Along the top left edge of a furnace casing, a member must join the side sheet to the roof and carry the rear lifting eye. Taking the rear left corner of the top as datum, it runs forward 850 mm to the front frame's 3 mm flange and meets a 40 mm wide, 3 mm thick rear member at the corner; the side sheet's outer face lies 3 mm in and its upper edge 3 mm down, and insulation begins 10 mm down. M5 screws hold the removable roof sheet at 100, 340, 660 and 810 mm, and a 30 mm boss for an M12 eye bolt, which pulls up with 2.8 kN and ends 8.5 mm down, stands at 35 mm, all of them 22 mm in from the side; 60 are needed a year.

This edge needs one face for the roof and one for the side sheet, so I use a standard 40 x 40 x 3 angle in S235, sawn, drilled and welded in. It needs no folding, and its 3 mm matches the front frame's flange, so the roof lies on one level.

The side sheet does not yet fit, though. A rolled angle has a root radius of about 6 mm, which ends 9 mm below the top, so a sheet that reaches up to 3 mm can't lie flat on the leg. I therefore ask the side sheet's designer to end it 7 mm lower, at 10 mm down, level with the insulation; it then still laps the leg by 30 mm. The model draws the root radius, so that the sheet can be checked against it.

The 40 mm leg follows from the lifting boss, which reaches 37 mm in from the side. A 35 mm leg would leave part of it without support. The rear end is mitred at 45°. The boss then sits across the joint and pulls on both members, while its 13 mm hole stays clear of the mitre.

The roof's screws need more thread than the leg offers, as 3 mm is under four turns of M5. The four 7 mm holes therefore locate weld nuts on the underside. These are 4 mm high and end 7 mm below the top, 3 mm above the insulation.

The model, in OpenSCAD:

```openscad
// Left top angle. Along x from the mitred rear corner; its upper face is z = 0, and z points down.

$fn = 96;

CLEAR_M12 = 13;  // clearance hole
BODY_W = 1000;
BODY_D = 910;
FRAME_T = 3;
FRAME_D = 60;
ANGLE = 40;  // top angles and rear posts
ROOT_R = 6;  // inside the rolled angle; the side sheet must end below it
EYE_X = 478;
EYE_YS = [22, 875];
ROOF_SCREW_YS = [100, 250, 570, 810];
WELD_NUT_HOLE_M5 = 7;  // in the sheet
eps = 0.01;

// Section of an equal angle with its heel at the origin and its legs along +x and +y.
module angle_section(leg, t) {
    square([leg, t]);
    square([t, leg]);
    difference() {  // root radius
        square(t + ROOT_R);
        translate([t + ROOT_R, t + ROOT_R])
            circle(r = ROOT_R);
    }
}

// Hole through the upper leg.
module hole(d) {
    translate([0, 0, -eps])
        cylinder(d = d, h = FRAME_T + 2 * eps);
}

difference() {
    translate([FRAME_D - BODY_D, 0, 0])
        rotate([90, 0, 90])
            linear_extrude(BODY_D - FRAME_D)
                angle_section(ANGLE, FRAME_T);

    // Mitre at the rear corner
    translate([0, 0, -1])
        linear_extrude(ANGLE + 2)
            polygon([[ANGLE, -ANGLE], [ANGLE, 2 * ANGLE], [-2 * ANGLE, 2 * ANGLE]]);

    for (y = ROOF_SCREW_YS)
        translate([y - BODY_D, BODY_W / 2 - EYE_X, 0])
            hole(WELD_NUT_HOLE_M5);

    translate([EYE_YS[1] - BODY_D, BODY_W / 2 - EYE_X, 0])
        hole(CLEAR_M12);
}
```
